A pallet truck's tiller ends in a head with two closed hand grips, split into a front and a back shell. This is the front one, with the buttons.

Sizes are in mm; heights run along the arm from its hinge, depths forward from the arm's middle:

- Seam with the back shell: flat, at depth 25. Its width is 80, 90, 108, 110, 98 and 76 at heights 255, 300, 360, 420, 465 and 490.
- Grips: 28 thick, split at the seam. Their middle line runs 25 out at 296, 135 at 296, 192 at 355, 155 at 428, 25 at 428.
- Four 2.9 mm tapping screws come from the back shell, 90 out at 296 and 428.
- Arm: 60 wide, front face at depth 35, M5 threads 12 out at 280 and 372.
- Three 16 mm push buttons: 13 out at 432, and in the middle at 408.
- Warehouse use; 200 a year, so any tooling must be simple.

Closed grips with screw bosses inside call for moulding, and ABS stands knocks. To keep the mould simple, every hole and boss points straight forward, square to the seam, so it opens in one line without slides. The walls have 2 degrees of draft.

The wall is 3.5 mm. Two kinds of boss stand on it. Those for the arm's screws are 16 mm across, rest on the arm and leave 4 mm under each sunk screw head. Their inner corners are rounded to half the wall. The slim ones in the grips are 7 mm across, with tapered blind holes for the tapping screws, so the grips show no screws in front.

The front is curved, so the buttons get level pads inside and out, 8 mm thick in all, on which their nuts seat squarely.

The plastic enters through a small pin on the inside, which leaves no mark where the hand goes.

CAD program (build123d, mm):

```python
"""Front shell."""

import math
from functools import cache
from build123d import *

SIDES = (-1, 1)
ARM_D = 70
ARM_W = 60
HEAD_SCREW_SPOTS = [(y, z) for y in (-12, 12) for z in (280, 372)]
SEAM_X, SHELL_T, GRIP_D, DRAFT = -25, 3.5, 28, 2
POD = [(255, 17, 67, 80, 10), (300, 22, 70, 90, 22), (360, 32, 68, 108, 32), (420, 39, 67, 110, 34), (465, 35, 63, 98, 34), (490, 22, 50, 76, 28)]  # height, depth before and behind the seam, width, corner
LOOP = [(25, 296), (135, 296), (192, 355), (155, 428), (25, 428)]
GRIP_SCREW_SPOTS = [(s * y, z) for s in SIDES for y, z in ((90, LOOP[0][1]), (90, LOOP[-1][1]))]
BUTTON_SEAT = -65
BUTTON_WALL = 8
BUTTON_SPOTS = [(-13, 432), (13, 432), (0, 408)]
UP = (0, 0, 1)
AFT = (1, 0, 0)
FORE = (-1, 0, 0)
ON_BASE = (Align.CENTER, Align.CENTER, Align.MIN)
HANGING = (Align.CENTER, Align.CENTER, Align.MAX)


def outline(*corners):
    """A closed outline; a corner is (u, v), or (u, v, radius)."""
    with BuildSketch() as sketch:
        Polygon(*[c[:2] for c in corners], align=None)
        for c in corners:
            if len(c) > 2:
                fillet(sketch.vertices().sort_by_distance((*c[:2], 0))[0], c[2])
    return sketch.face() if sketch.face().normal_at().Z > 0 else -sketch.face()


def both_halves(*corners):
    """The corners, then their mirror images in v."""
    return [*corners, *[(c[0], -c[1], *c[2:]) for c in corners[::-1] if c[1]]]


def aim(point, way, x=None):
    """A place whose z points this way."""
    return Plane(origin=point, x_dir=x or (Vector(UP).cross(Vector(way)) if way[0] else AFT), z_dir=way).location


def behind(places, thickness):
    """The other face of the panel that these places are on."""
    return [place * Pos(0, 0, -thickness) * Rot(180, 0, 0) for place in places]


def tapered(places, diameter, length, mode):
    """Bosses or their recesses, with draft: wider up z from each place."""
    with Locations(*places):
        Cone(diameter / 2, diameter / 2 + length / 90, length, align=ON_BASE, mode=mode)


def bosses(places, diameter, length, within):
    """Moulded bosses that rise from each place into the wall."""
    with BuildPart() as boss:
        tapered(places, diameter, length, Mode.ADD)
        add(within, mode=Mode.INTERSECT)
    return boss.part


def roots(part, places, diameter):
    """The inside corners where these bosses meet the wall."""
    spots = [(edge, Plane(place).to_local_coords(edge @ 0.5)) for edge in part.edges() for place in places]
    return [edge for edge, p in spots if p.Z > 0.5 and abs(math.hypot(p.X, p.Y) - diameter / 2 - p.Z / 90) < 0.01 and edge.geom_type != GeomType.LINE]


SLOPE = math.tan(math.radians(DRAFT))
BUTTON_PLACES = [aim((BUTTON_SEAT, y, z), FORE) for y, z in BUTTON_SPOTS]
HEAD_SCREW_PLACES = {way: [aim((way * ARM_D / 2, y, z), (way, 0, 0)) for y, z in HEAD_SCREW_SPOTS] for way in SIDES}
GRIP_SCREW_PLACES = {way: [aim((SEAM_X, y, z), (way, 0, 0)) for y, z in GRIP_SCREW_SPOTS] for way in SIDES}
GATES = {way: (SEAM_X, way * 37, POD[2][0]) for way in SIDES}  # each shell fills through a pin inside it


def shell_body(way, wall):
    """One side of the head's seam: its outside, or what lies so far inside it."""
    sections, past = [], 0 if wall else 20  # the outside runs on past the seam, round the loops' roots
    for z, before, behind, width, corner in POD:
        depth, half = (before if way < 0 else behind) - wall, width / 2 - wall
        sections.append(Plane.XY.offset(z) * outline(*both_halves((SEAM_X - way * past, half + past * SLOPE), (SEAM_X + way * depth, half - depth * SLOPE, min(corner - wall, 0.7 * depth)))))
    with BuildPart() as body:
        loft(sections)
        for z, up in ((POD[0][0] + wall, -1), (POD[-1][0] - wall, 1)):
            split(bisect_by=Plane((SEAM_X, 0, z - up * 0.1), z_dir=(way * SLOPE, 0, up)), keep=Keep.BOTTOM)
        if wall == SHELL_T:  # floor and roof blend into the wall inside
            ends = body.faces().sort_by(Axis.Z)
            fillet([e for face in (ends[0], ends[-1]) for e in face.edges() if abs(e.center().X - SEAM_X) > 0.1], SHELL_T / 2)
        for s in SIDES:
            with BuildLine() as path:
                FilletPolyline(*[(SEAM_X, s * y, z) for y, z in LOOP], radius=45)
            with BuildSketch(Plane(path.wire() @ 0, z_dir=path.wire() % 0)):
                Circle(GRIP_D / 2 - wall)
            sweep(path=path.wire())
            if past:  # the loop blends into the pod
                fillet(body.edges(Select.NEW), SHELL_T / 2)
        if past:
            split(bisect_by=Plane((SEAM_X, 0, 0), z_dir=(way, 0, 0)), keep=Keep.TOP)
    return body.part


@cache
def shell_outside(way):
    with BuildPart() as outside:
        add(shell_body(way, 0))
        tapered([place * Pos(0, 0, 4) for place in HEAD_SCREW_PLACES[way]], 11, 30, Mode.SUBTRACT)
        if way < 0:
            with Locations(*BUTTON_PLACES):
                Cone(12, 11, 4, align=HANGING)
        else:
            tapered([place * Pos(0, 0, 4) for place in GRIP_SCREW_PLACES[way]], 6.5, 20, Mode.SUBTRACT)
    return outside.part


way = -1

depth = way * ARM_D / 2 - SEAM_X
with BuildPart() as half:
    add(shell_outside(way))
    add(shell_body(way, SHELL_T), mode=Mode.SUBTRACT)
    add(bosses(HEAD_SCREW_PLACES[way], 16, 30, shell_outside(way)))
    fillet(roots(half.part, HEAD_SCREW_PLACES[way], 16), SHELL_T / 2)
    add(bosses(GRIP_SCREW_PLACES[way], 7 if way < 0 else 11, 20, shell_outside(way)))
    add(bosses([aim(GATES[way], (way, 0, 0))], 3.2, 80, shell_body(way, 1)))
    if way < 0:  # level seats for the buttons' nuts
        with Locations(*behind(BUTTON_PLACES, 3)):
            Cone(11.5, 11, BUTTON_WALL - 3, align=ON_BASE)
    split(bisect_by=Plane((SEAM_X, 0, 0), z_dir=(way, 0, 0)), keep=Keep.TOP)
    extrude(outline(*both_halves((SEAM_X, ARM_W / 2 + 0.2 + abs(depth) * SLOPE), (SEAM_X + depth, ARM_W / 2 + 0.2))), POD[0][0] + 12, mode=Mode.SUBTRACT)  # the arm comes in here
    for places, bore in ((HEAD_SCREW_PLACES[way], 5.5), (BUTTON_PLACES, 16.3) if way < 0 else (GRIP_SCREW_PLACES[way], 3.2)):
        with Locations(*places):
            Hole(bore / 2, 10)
    if way < 0:
        tapered([place * Pos(0, 0, 10.5) * Rot(180, 0, 0) for place in GRIP_SCREW_PLACES[way]], 2.1, 10.5, Mode.SUBTRACT)

result = half.part
```
